This is the straight inner length of an arm that carries 70 kg at 1,300 mm from a vertical elbow spindle. The spindle's axis is the datum. The spindle, 60 mm in diameter, passes right through the part and is welded to it. An end plate with the brake's bracket closes the part 45 mm behind the axis, and a bent 76 mm tube continues the arm from a plate 768 mm ahead. Bending at the spindle reaches 1.2 kNm. At each end of the elbow's turn the part's flank meets a 32 mm rubber-covered dog, 104 mm from the axis, with 11.3 kN, which is the blow's 900 Nm on a lever of 104 cos 40° = 80 mm. The dog covers only the lowest 18 mm of the flank. At least 250° of turn must remain. A 4 mm air tube has to run inside from near the spindle to about 480 mm, and a hose clip is needed underneath at 570 mm. Make 150 a year.

Bending and a blow on the flank both suit a square tube: its flat sides meet the dog squarely, and the spindle can be welded into two parallel walls. I take 101.6 mm S355 tube with 3.2 mm wall, sawn to 813 mm.

The weakest section is at the spindle, where 60.4 mm holes cut the top and bottom walls. About 20,000 mm³ of section modulus is left, so 1.2 kNm gives 60 MPa. The holes are milled from both sides to stand the spindle square.

The width costs turn: dog and tube block asin(66.8/104) = 40° each way and leave 280°. How the thin wall stands repeated blows is to be tested.

Two 10 mm holes, in the side at 84 mm and underneath at 480 mm, let the air tube in and out. The side hole is at mid-height, 28 mm above the dog. A 7 mm hole takes the clip's rivet nut.

CAD program (CadQuery, mm):

```python
"""Second arm."""

import cadquery as cq

WELD_PLAY = 0.4  # on the diameter of a hole that takes a welded piece
TUBE, TUBE_WALL, TUBE_R = 101.6, 3.2, 8
RIVET_D = 7
ELBOW_SEAL = (60, 80, 8)
ARM_BACK = -45
ARM_SQUARE = 768
ARM_CLIP = 570
TUBE_HOLE_X = (84, 480)
TUBE_HOLE_D = 10


def square_bar(side, radius):
    return (
        cq.Workplane("YZ", origin=(ARM_BACK, 0, 0))
        .rect(side, side)
        .extrude(ARM_SQUARE - ARM_BACK)
        .edges("|X")
        .fillet(radius)
    )


tube = square_bar(TUBE, TUBE_R).cut(square_bar(TUBE - 2 * TUBE_WALL, TUBE_R - TUBE_WALL))

elbow_hole = cq.Workplane("XY").circle((ELBOW_SEAL[0] + WELD_PLAY) / 2).extrude(TUBE, both=True)

# the brake's tube goes in and comes out
tube_hole_in = (
    cq.Workplane("XZ", origin=(TUBE_HOLE_X[0], -TUBE / 2, 0))
    .circle(TUBE_HOLE_D / 2)
    .extrude(-2 * TUBE_WALL)
)
tube_hole_out = (
    cq.Workplane("XY", origin=(TUBE_HOLE_X[1], 0, -TUBE / 2))
    .circle(TUBE_HOLE_D / 2)
    .extrude(2 * TUBE_WALL)
)

clip_hole = (
    cq.Workplane("XY", origin=(ARM_CLIP, 0, -TUBE / 2))
    .circle(RIVET_D / 2)
    .extrude(2 * TUBE_WALL)
)

result = tube.cut(elbow_hole).cut(tube_hole_in).cut(tube_hole_out).cut(clip_hole)
```
